PLCC-20 parts (10 × 10 × 4.4 mm) slide by gravity from a shipping stick to the point where a nozzle picks them. This piece leads them round the bend and presents the first one level.

Datum: the centre of the first part's underside, with the part at rest.
- The stick's inner floor ends 71.3 mm before the datum and 25.5 mm above it, sloping down at 42°.
- A flat wall, to be fixed to this piece, stops the row 5 mm past the datum.
- A steel plate's face lies 8.5 mm to the left; a flat cover closes the right side, 5.5 mm from the middle.
- The nozzle comes from above. A sprung toe presses down on the second part.
- The toe's 4 mm spring stands 40 mm before the datum, 4.4 mm left of the middle, with its lower end 14.5 mm up.

Parts must not jam or climb over each other. 200 a year.

A part 10 mm long in a curved lane lifts off the floor at its middle by 10² / (8R). The lane is 5 mm high, which leaves 0.6 mm over the part. A 60 mm floor radius uses 0.2 mm of that; at about 21 mm the part would jam. The lane is 11 mm wide, 0.5 mm of play on each side, and too low for one part to climb on another.

The last 25 mm are level, so there only the row behind pushes a part on. At a friction of 0.3 that takes about nine parts: the last eight of a stick stay in the lane until the next stick is loaded. In the last stick of a run, ten dummy parts of the same size and weight follow the real ones and push those eight to the wall. The machine's part count must end before the first dummy is picked. The dummies stay in the lane, ahead of the next run's parts, so that run must begin by picking all ten and dropping them in the machine's reject box.

The piece is milled from 6061 plate. The whole lane opens to the right, so one cutter reaches it, and the flat cover shuts it. Anodising gives the parts a hard surface to slide on. At 200 a year no mould is worth its cost.

Over the last 20 mm the roof is cut away, for the nozzle and the toe. The side there is 4.2 mm high, so the part stands 0.2 mm proud. A raised pad holds the spring's seat, two M3 threads take the end wall, and two through-holes clamp nose and cover to the plate.

The lane's floor is flush with the stick's, but its mouth is flared. The 3.4 mm through-holes let the nose sit 0.2 mm high on its M3 screws, and the stick's holder can sit 0.25 mm low on its own: at a sharp mouth, parts would catch on a step of 0.45 mm. So the floor, roof and left side open by 0.8 mm over the first 4 mm, which leaves 0.35 mm for tilt. Nose and holder, both tilted the wrong way on their screws, would take 0.5 mm. So the nose must be pressed down while its screws are tightened: it then can't sit high, and the holder alone, shifted and tilted, lowers the stick's end by 0.55 mm at most. The flare rises at 11°, so on the 42° slope parts still run down at 31°. A 45° chamfer would face 3° uphill and could stop a part.

CAD program (FreeCAD, mm):

```python
"""Stick nose. The lane is milled from the right side, which the lane cover shuts.

The brief's datum is at (0, 250, 895.5); x points to the right, y the way the parts travel, z up.
"""

import math
import FreeCAD as App
import Part
from FreeCAD import Vector

UP = Vector(0, 0, 1)
BACK = Vector(0, 1, 0)
RIGHT = Vector(1, 0, 0)


def pair(half, about=0):
    return (about - half, about + half)


PITCH = {3: 0.5, 4: 0.7, 5: 0.8, 6: 1, 8: 1.25, 10: 1.5, 12: 1.75, 24: 3}
CORE = {3: 2.5, 4: 3.3, 5: 4.2, 6: 5, 8: 6.8, 10: 8.5, 12: 10.2, 24: 21}
CLEAR = {3: 3.4, 4: 4.5, 5: 5.5, 6: 6.6, 8: 9, 10: 11, 12: 13.5}
BOARD_Z = 900
PICK_Y = 250
FEEDER_FACE = -8.5
LEVER_X = FEEDER_FACE + 0.1
SPRING_D = 4
STICK_SLOPE = 42
STICK_FLOOR = 8
LANE_W, LANE_H, LANE_Z, LANE_CURVE_Y, LANE_R, LANE_LEAD, STICK_WALL = 11, 5, BOARD_Z - 4.5, 230, 60, 15, 0.5
LANE_END, NEST_Y, NEST_TOP, NOSE_UNDER = PICK_Y + 5, 236, BOARD_Z - 0.3, 878
LANE_MOUTH = (App.Placement(Vector(0, LANE_CURVE_Y, LANE_Z + LANE_R), App.Rotation(RIGHT, -STICK_SLOPE))
              * App.Placement(Vector(0, -LANE_LEAD, -LANE_R), App.Rotation()))
FLARE_LENGTH, FLARE_DEPTH = 4, 0.8  # leads the parts in where stick and lane don't quite meet
STICK_CHUTE = LANE_MOUTH * App.Placement(Vector(0, 0, -STICK_FLOOR - STICK_WALL), App.Rotation())
LANE_SCREWS = [Vector(LANE_W / 2, y, 886) for y in (188, 238)]
END_WALL_SCREWS = [Vector(x, LANE_END, 886) for x in pair(3.5, -1.5)]
ROCKER_AT = (226, 912)
ROCKER_T = 8
ROCKER_SEAT = 2
ROCKER_SPRING = Vector(LEVER_X + ROCKER_T / 2, ROCKER_AT[0] - 16, ROCKER_AT[1])


def drill(part, places, way, d, depth):
    """Drills against way, the direction the face looks along."""
    for place in places:
        part = part.cut(Part.makeCylinder(d / 2, depth, place, way * -1))
    return part


def tap(part, places, way, size, depth):
    """A blind tapped hole, drilled three pitches deeper than its thread."""
    part = drill(part, places, way, size, depth)
    return drill(part, places, way, CORE[size], depth + 3 * PITCH[size])


def spring_seat(part, place, depth):
    """The spring's end stands in the drill's cone, at this depth."""
    r, point = SPRING_D / 2 + 0.5, 0.6
    part = drill(part, [place], UP, 2 * r, depth - 0.5 * point)
    return part.cut(Part.makeCone(r, 0.5, point * (r - 0.5), place - UP * (depth - 0.5 * point), UP * -1))


def outline(points):
    """A face through corners (y, z), or (y, z, radius) for a rounded one."""
    corners = []
    for k, (y, z, *radius) in enumerate(points):
        here = Vector(0, y, z)
        if not radius:
            corners.append([here])
            continue
        back, on = ((Vector(0, *points[n % len(points)][:2]) - here).normalize() for n in (k - 1, k + 1))
        half = back.getAngle(on) / 2
        leg, rise = radius[0] / math.tan(half), radius[0] / math.sin(half) - radius[0]
        corners.append([here + back * leg, here + (back + on).normalize() * rise, here + on * leg])
    edges = []
    for corner, following in zip(corners, corners[1:] + corners[:1]):
        if len(corner) == 3:
            edges.append(Part.Arc(*corner).toShape())
        edges.append(Part.LineSegment(corner[-1], following[0]).toShape())
    return Part.Face(Part.Wire(edges))


def prism(face, span):
    """Extrudes a face along x, from span[0] to span[1]."""
    return face.translated(RIGHT * span[0]).extrude(RIGHT * (span[1] - span[0]))


def on_chute(y, z):
    place = STICK_CHUTE.multVec(Vector(0, y, z))
    return (place.y, place.z)


def stick_nose_side():
    heel, brow, roof, pad = on_chute(0, 0), on_chute(0, STICK_FLOOR + LANE_H + 4), LANE_Z + LANE_H + 4, ROCKER_AT[1]
    return outline([(heel[0], NOSE_UNDER, 3), (LANE_END, NOSE_UNDER), (LANE_END, NEST_TOP), (NEST_Y - 1, NEST_TOP, 2.1), (NEST_Y - 1, roof), (215, roof, 2.1), (215, pad), (204, pad, 4), brow, heel])


turn = math.tan(math.radians(STICK_SLOPE / 2))
floor, roof = ([on_chute(-1, STICK_FLOOR + STICK_WALL + rise), (LANE_CURVE_Y - (LANE_R - rise) * turn, LANE_Z + rise, LANE_R - rise), (LANE_END + 1, LANE_Z + rise)] for rise in (0, LANE_H))
nose = prism(stick_nose_side(), (FEEDER_FACE, LANE_W / 2))
nose = nose.cut(prism(outline(floor + roof[::-1]), pair(LANE_W / 2)))

# the flare narrows to the lane's own section
flare = Part.makeWedge(-LANE_W / 2 - FLARE_DEPTH, 0, -FLARE_DEPTH, 0, -LANE_W / 2,
                       LANE_W / 2 + FLARE_DEPTH, FLARE_LENGTH, LANE_H + FLARE_DEPTH, LANE_H, LANE_W / 2)
nose = nose.cut(flare.transformed(LANE_MOUTH.toMatrix()))

nose = drill(nose, LANE_SCREWS, RIGHT, CLEAR[3], LANE_W / 2 - FEEDER_FACE)
nose = tap(nose, END_WALL_SCREWS, BACK, 3, 7)
nose = spring_seat(nose, ROCKER_SPRING, ROCKER_SEAT)

result = nose.removeSplitter()
Part.show(result)
```
